Inside a robot's forearm, three drive shafts turn one within another, and this is the long middle section of the second one. It passes 51 N m at peak and turns at up to 1,640 rpm, between a solid shaft of 20 mm inside it and a tube with a 38 mm bore around it, neither of which it may touch. Turned end pieces, to be joined to it for good, have sockets of 30.1 mm bore and 35 mm depth whose floors are 1,080 mm apart; the bearings sit in line with these pieces, about 1,115 mm apart. Twist in the shaft shows up at the wrist, divided by 55. One per robot makes 600 a year.

The sockets set 30 mm outside and 1,080 mm of length. The wall is the choice. At 3 mm the bore is 24 mm, which leaves 2 mm to the inner shaft and 4 mm to the tube outside.

Strength is no issue: 51 N m / 3,130 mm³ = 16 MPa. Twist matters more. Over the free 1,010 mm it is 0.8° at peak, which the reducer turns into less than one minute of arc at the wrist. Whirling is safe too. Simply supported over 1,115 mm, this section has its first critical speed near 3,770 rpm, more than twice the running speed.

Precision tube in S355 welds well to the end pieces, but as bought it is not straight enough. The usual allowance of 1.5 mm a metre lets it bow by 1.6 mm, and at full speed that grows to 1.6 / (1 − (1,640 / 3,770)²) = 2 mm, the whole gap to the inner shaft. So the welded shaft has to be straightened to a bow of 0.3 mm at most before its seats are ground. The tube itself is only sawn to length. The accurate seats are ground on the end pieces after welding, so nothing on the tube itself needs machining.

The part in CadQuery (millimetres):

```python
"""Bend tube."""

import cadquery as cq

WRIST_Y = -1330
GEAR_W = 18
ARM_GEAR_Y = {4: -32, 5: 4, 6: 28}  # front faces of their teeth
BEARINGS = {"6820": (100, 125, 13, 310), "6216": (80, 140, 26, 1450), "6010": (50, 80, 16, 260), "6913": (65, 90, 13, 210), "16007": (35, 62, 9, 110),
            "6304": (20, 52, 15, 145), "6004": (20, 42, 12, 69), "6904": (20, 37, 9, 37), "30212": (60, 110, 23.75, 900), "30208": (40, 80, 19.75, 420)}
SOCKET_L = 35


def plain_tube(d, wall, length):
    return cq.Workplane("XY").circle(d / 2).circle(d / 2 - wall).extrude(length)


BEND_NOSE_END = 250
BEND_TUBE_BORE = 24
BEND_WHEEL_BOSS = 4
BEND_TAIL_L = 84
BEND_TAIL_Y = ARM_GEAR_Y[5] + GEAR_W + BEND_WHEEL_BOSS - BEARINGS["6004"][2]
BEND_TUBE_Y = WRIST_Y + BEND_NOSE_END - SOCKET_L
BEND_TUBE = (30, (30 - BEND_TUBE_BORE) / 2, BEND_TAIL_Y - BEND_TAIL_L + SOCKET_L - BEND_TUBE_Y)

result = plain_tube(*BEND_TUBE)
```
